One piece must spring all twelve keys of an outdoor keypad, close their contacts and keep rain off the circuit board. Origin: centre of the face's front, y up, depth backwards, mm.
- Keys at x −19, 0, 19 and y 18, 1.5, −15, −31.5; each bears forward at depth 4.1 in a socket 7.3 wide and travels 1.5
- Click at 1.5 to 3.5 N; contact before the end of travel, even when tilted
- Key feet, 1.6×6, centred 5.75 from the axis on four sides, must stop at depth 9.5
- Carbon pills, 4×0.5, meet the board's front at depth 11
- Chassis land: depth 8.4, 2.1 wide, centred on a 63×70 loop at y −6.75
- Locating pins, 2.1, at (35.5, 5.25), (−35.5, −18.75)
- Lamps with resistors, under 0.9 high, at opposite corners of each key, (5.9, 5.9) and (−5.9, −5.9) from its axis, each resistor 3.2 further out in x; the lamps shine forward through the mat
- Vent hole in the board at (9.5, −15)
- 20,000 yearly

Silicone stays springy in frost and can be spring, seal and pill holder at once. The mat is compression moulded at 50 Shore A, with the pills laid in the mould first.

A conical web 0.5 mm thick under each key buckles for the click, estimated at 2.2 N and to be tested. The crown starts 0.4 mm compressed, so the key is always held forward. The pill lands after 0.8 mm. The last 0.7 mm squeezes a column 5.6 mm tall by only an eighth, which lets a tilted key close without a hard end.

The base is 1.5 mm thick and takes the key's feet. Round its edge a bead 1.5 mm high is squeezed 0.4 mm on the chassis's land, or 27%. The only through holes, for the pins, are in ears outside this bead.

Pockets in the back clear the lamps and resistors. The silicone is translucent, as the light must pass the 0.6 mm left in front of them. Channels 0.4 mm deep join all the domes to the vent hole, so trapped air doesn't stiffen the keys.

CAD program (FreeCAD, mm):

```python
"""Key mat."""

from math import cos, radians
import FreeCAD as App
import Part
from FreeCAD import Vector

ROOT_R = 0.5
COLUMNS, ROWS, PITCH_X, PITCH_Y, TOP_ROW = 3, 4, 19, 16.5, 18
FIELD_Y = TOP_ROW - (ROWS - 1) * PITCH_Y / 2
KEYS = [((1 - column) * PITCH_X, TOP_ROW - row * PITCH_Y) for row in range(ROWS) for column in range(COLUMNS)]
STROKE = 1.5
FLANGE_T = 1.1
CROWN_IN = 3.5
GUIDE_DEEP = 6.5
WELL_W, WELL_H, WELL_R, WELL_WALL = 60.8, 67.8, 2.4, 2.2
BOARD_Z = 11
MAT_T = 1.5
MAT_MARGIN = 2.2
BEAD_W = 1.2
BEAD_HIGH = 1.5
MAT_Z = BOARD_Z - MAT_T
CROWN_R, DOME_R, WEB, PRELOAD, OVERTRAVEL, PILL_D, PILL_T = 3.2, 4.7, 0.5, 0.4, 0.7, 4, 0.5
PILL_Z = BOARD_Z - (PRELOAD + STROKE - OVERTRAVEL) - PILL_T
CHANNEL_W, CHANNEL_DEEP, POCKET_W, POCKET_H, POCKET_DEEP = 1.5, 0.4, 6.6, 2.4, 0.9
LAMP_OFF, RESISTOR_OFF = 5.9, 3.2
LAMPS = [(x + side * (LAMP_OFF + RESISTOR_OFF / 2), y + side * LAMP_OFF) for x, y in KEYS for side in (1, -1)]
PIN_HOLE = 2.3
EAR_L = 9.5
EAR_W = 5.5
PINS = [(side * 35.5, FIELD_Y + side * 12) for side in (1, -1)]


def rounded_plate(width, height, radius, thickness):
    """A plate with rounded corners, standing on the XY plane."""
    plate = Part.makeBox(width, height, thickness, Vector(-width / 2, -height / 2, 0))
    uprights = [edge for edge in plate.Edges if abs(edge.tangentAt(edge.FirstParameter).z) > 0.9]
    return plate.makeFillet(radius, uprights)


# The crowns are tall, so that the overtravel squeezes them by only an eighth
crown, web_top, lift = GUIDE_DEEP + FLANGE_T - CROWN_IN - PRELOAD, MAT_Z - (DOME_R - CROWN_R), WEB / cos(radians(45))
stem = PILL_D / 2 + 0.3
profile = [(0, crown), (CROWN_R, crown), (CROWN_R, web_top), (DOME_R, MAT_Z), (DOME_R, MAT_Z + lift),
           (CROWN_R, web_top + lift), (stem, web_top + lift), (stem, PILL_Z), (0, PILL_Z), (0, crown)]
dome = Part.Face(Part.makePolygon([Vector(r, 0, z) for r, z in profile])).revolve(
    Vector(0, 0, 0), Vector(0, 0, 1), 360
)
domes = [dome.translated(Vector(x, y, 0)) for x, y in KEYS]

# Sealing bead and base
outer, inner = WELL_WALL + BEAD_W, WELL_WALL - BEAD_W
bead = rounded_plate(WELL_W + outer, WELL_H + outer, WELL_R + outer / 2, BEAD_HIGH).cut(
    rounded_plate(WELL_W + inner, WELL_H + inner, WELL_R + inner / 2, BEAD_HIGH)
)
bead = bead.makeChamfer(BEAD_W / 3, [edge for edge in bead.Edges if edge.CenterOfMass.z < 1e-4])
bead = bead.translated(Vector(0, FIELD_Y, MAT_Z - BEAD_HIGH))

ear_r = EAR_W / 2
ear_x = EAR_L / 2 - ear_r
outline = [
    Part.LineSegment(Vector(-ear_x, -ear_r, 0), Vector(ear_x, -ear_r, 0)),
    Part.Arc(Vector(ear_x, -ear_r, 0), Vector(ear_x + ear_r, 0, 0), Vector(ear_x, ear_r, 0)),
    Part.LineSegment(Vector(ear_x, ear_r, 0), Vector(-ear_x, ear_r, 0)),
    Part.Arc(Vector(-ear_x, ear_r, 0), Vector(-ear_x - ear_r, 0, 0), Vector(-ear_x, -ear_r, 0)),
]
ear = Part.Face(Part.Wire([curve.toShape() for curve in outline])).extrude(Vector(0, 0, MAT_T))
ears = [ear.translated(Vector(x, y, MAT_Z)) for x, y in PINS]
holes = [Part.makeCylinder(PIN_HOLE / 2, MAT_T, Vector(x, y, MAT_Z)) for x, y in PINS]
holes += [Part.makeCylinder(DOME_R, MAT_T, Vector(x, y, MAT_Z)) for x, y in KEYS]
base = (
    rounded_plate(WELL_W + 2 * MAT_MARGIN, WELL_H + 2 * MAT_MARGIN, WELL_R + MAT_MARGIN, MAT_T)
    .translated(Vector(0, FIELD_Y, MAT_Z))
    .multiFuse(ears)
    .cut(holes)
)
mat = base.multiFuse([bead] + domes)

# Pockets for the lamps, and channels that lead the air from every dome to the board's breather; the mat works either way up
pocket = rounded_plate(POCKET_W, POCKET_H, ROOT_R, POCKET_DEEP)
pockets = [pocket.translated(Vector(x, y, BOARD_Z - POCKET_DEEP)) for x, y in LAMPS]
channel_l, channel_h = (COLUMNS - 1) * PITCH_X, (ROWS - 1) * PITCH_Y
channels = [
    Part.makeBox(
        CHANNEL_W, channel_h, CHANNEL_DEEP,
        Vector((column - 1) * PITCH_X - CHANNEL_W / 2, FIELD_Y - channel_h / 2, BOARD_Z - CHANNEL_DEEP),
    )
    for column in range(COLUMNS)
]
channels += [
    Part.makeBox(
        channel_l, CHANNEL_W, CHANNEL_DEEP,
        Vector(-channel_l / 2, FIELD_Y + side * PITCH_Y / 2 - CHANNEL_W / 2, BOARD_Z - CHANNEL_DEEP),
    )
    for side in (1, -1)
]
mat = mat.cut(pockets).cut(channels).removeSplitter()

result = mat
Part.show(result)
```
